- Job: holds the shock absorber and the stop bolt that end a sliding carriage's travel. One stands at each end of the bed.
- It stands on a horizontal steel plate, 100 mm wide along the track, beside an upright steel cheek. Datums: the plate's top and the cheek's inner face.
- The cheek is 10 mm thick, 80 mm wide along the track, centred on the plate, and 95 mm high. Its upper corners are rounded from 85 mm up.
- Along the track, the block's face toward the carriage stands 5 mm past the cheek's edge, so that the block can be welded to the cheek on both sides.
- The cheek has two 12 mm dowel holes, 46 mm above the plate and 24 mm either side of its middle. The block covers all but 2 mm of one. The dowels enter from behind after welding and end 0.5 mm short of the inner face.
- At assembly, the carriage's ball blocks slide onto their rail past the block. From 107.5 mm above the plate up, they reach 5 mm in front of the cheek's inner face.
- Absorber: M33 x 1.5, axis along the track, 115 mm above the plate and 29 mm from the cheek. It is locked by a 42 mm ring nut.
- Stop bolt: M16, 60 mm above the plate, also 29 mm from the cheek, with a lock nut.
- Load: 6.7 kN along the track on the absorber; 4.7 kN at rest on the bolt.
- A cover lies 177 mm above the plate.
- Weld spatter and dust; 80 a year.

The absorber pushes 115 mm above the plate, so the foot alone would see 6,700 × 115 / 5,417 mm³ = 142 MPa. I therefore weld the block to the cheek as well. Above that joint the lever is only 35 mm, and the stress falls to 43 MPa.

- **Material:** 25 mm S235 plate, laser cut. It welds readily and gives both threads their full length.
- **Outline:** the foot is 52 mm wide and touches the cheek up to 80 mm, just below its rounded corner. Above that the block narrows to 46 mm, which leaves 6.5 mm beside the M33 thread and lets the ball blocks slide past with 1 mm to spare.
- **Height:** 145 mm leaves 13.5 mm over the absorber and clears the cover.
- **Threads:** both are cut straight through the block, so absorber and bolt can be set along the track and locked.

The holes are drilled in a jig before welding, and the block is painted afterwards. On the side away from the carriage, the weld to the cheek is left open from 35 to 57 mm above the plate, or it would run into the dowel hole.

The model, in build123d:

```python
"""Stop block, drawn lying down: x runs from the absorber's axis toward the cheek, y up from the plate's top, z along the track.

ABSORBER_Z and STOP_BOLT_Z count from the plate's underside, CROSS_T below its top; BEAM_Y and STOP_Y from the bed's middle.
"""

from build123d import *

BEAM_W = 40
BEAM_Y = 218
CROSS_T = 20
CROSS_L = 2 * BEAM_Y - BEAM_W
CHEEK_T = 10
STOP_Y = 159
STOP_T = 25
STOP_W = 46
STOP_H = 145
ABSORBER_Z = 135
STOP_BOLT_Z = 80
ADD, CUT = Mode.ADD, Mode.SUBTRACT
ORIGIN = [(0, 0)]


def spots(face, at, points=ORIGIN):
    """Places on the face that looks along "+X" ... "-Z" at that coordinate; points give the two other coordinates."""
    k = "XYZ".index(face[1])
    normal = [int(face[0] + "1") * (i == k) for i in range(3)]
    return [Plane((*p[:k], at, *p[k:]), x_dir=(0, 1, 0) if k == 0 else (1, 0, 0), z_dir=normal).location for p in points]


def raised(places, by):
    return [p * Pos(0, 0, by) for p in places]


def boss(places, d, height, top=None, mode=ADD):
    with Locations(*places):
        if top:
            Cone(d / 2, top / 2, height, align=(Align.CENTER, Align.CENTER, Align.MIN), mode=mode)
        else:
            Cylinder(d / 2, height, align=(Align.CENTER, Align.CENTER, Align.MIN), mode=mode)


def holes(places, d, depth):
    boss(raised(places, -depth), d, depth, mode=CUT)


def outline(points):
    """A face from corners (u, v) or (u, v, radius)."""
    face = Face(Wire.make_polygon([p[:2] for p in points]))
    if face.normal_at().Z < 0:
        face = Face(Wire.make_polygon([p[:2] for p in points[::-1]]))
    for p in points:
        if len(p) > 2 and p[2] > 0:
            face = face.fillet_2d(p[2], [face.vertices().sort_by_distance((*p[:2], 0))[0]])
    return face


def prism(axis, points, start, end, mode=ADD):
    """An outline in the two other coordinates, extruded along the axis."""
    plane = {"X": Plane.YZ.offset(start), "Y": Plane.XZ.offset(-end), "Z": Plane.XY.offset(start)}[axis]
    extrude(plane * outline(points), end - start, dir=plane.z_dir, mode=mode)


half, cheek = STOP_W / 2, CROSS_L / 2 - CHEEK_T - STOP_Y
with BuildPart() as stop:
    prism("Z", [(-half, 0), (cheek, 0), (cheek, 80), (half, 90), (half, STOP_H, 12), (-half, STOP_H, 12)], 0, STOP_T)
    holes(spots("+Z", STOP_T, [(0, ABSORBER_Z - CROSS_T)]), 33, STOP_T)  # M33 x 1.5
    holes(spots("+Z", STOP_T, [(0, STOP_BOLT_Z - CROSS_T)]), 16, STOP_T)

result = stop.part
```
